A frameless servo motor drives a robot shoulder through a 32 to 1 reducer. This part carries the motor's magnet ring on the shaft. Lengths run from the shaft's shoulder.
- Shaft: 26.05 diameter from 0 to 32, shoulder 31; key 5 × 5 × 16 centred at 16, standing 2 out of the shaft
- Magnet ring: bore 72, outside 85.8, from 3 to 32; it turns in a stator bore of 87
- Peak torque 12 N m, 3,500 rpm, up to 100 °C
- Inertia counts 32² = 1,024 times at the arm, so keep it low

Low inertia points to aluminium. This hub weighs about 0.31 kg and has 2.3e-4 kg m²; in steel it would have nearly three times that, or 0.45 kg m² more at the arm.

Aluminium grows away from the steel shaft when warm: 26 × 11e-6 × 80 K = 0.023. The bore is therefore 26.00 on the 26.05 shaft, which keeps about half of the shrink at 100 °C, and a broached keyway backs it up.

The air gap is only 0.6, so bore and magnet seat are turned in one chucking. The seat is 71.95, which leaves a thin film for adhesive. A flange of 77, 3 thick, sets the ring's position along the shaft and stays well inside the stator.

CAD program (CadQuery, mm):

```python
"""Rotor hub. The shaft's shoulder, from which the brief measures, lies at z = 17."""

import cadquery as cq

EDGE = 0.5  # lead-in chamfer on each edge that stands out
KEY_5 = (5, 5, 16, 3)
STATOR_Z = 22
STACK = 25
ROTOR_BORE = 72
ROTOR_SEAT_D = 26


def keyway_reach(key, d):
    return d / 2 + key[1] - key[3] + 0.2


def keyway(hub, key, d):
    """Broaches a hub's keyway on its +x side."""
    return hub.cut(cq.Workplane("XY").box(keyway_reach(key, d), key[0], 1000, centered=(False, True, True)))


hub = (
    cq.Workplane("XY", origin=(0, 0, STATOR_Z - 5))
    .circle((ROTOR_BORE + 5) / 2)
    .extrude(3)
    .edges("%CIRCLE")
    .chamfer(EDGE)
    .faces(">Z")
    .workplane()
    .circle((ROTOR_BORE - 0.05) / 2)
    .extrude(STACK + 4)
    .faces(">Z")
    .edges()
    .chamfer(EDGE)
    .faces(">Z")
    .workplane()
    .hole(ROTOR_SEAT_D)
    .edges(cq.selectors.RadiusNthSelector(0))
    .chamfer(EDGE)
)
hub = keyway(hub, KEY_5, ROTOR_SEAT_D)

result = hub
```
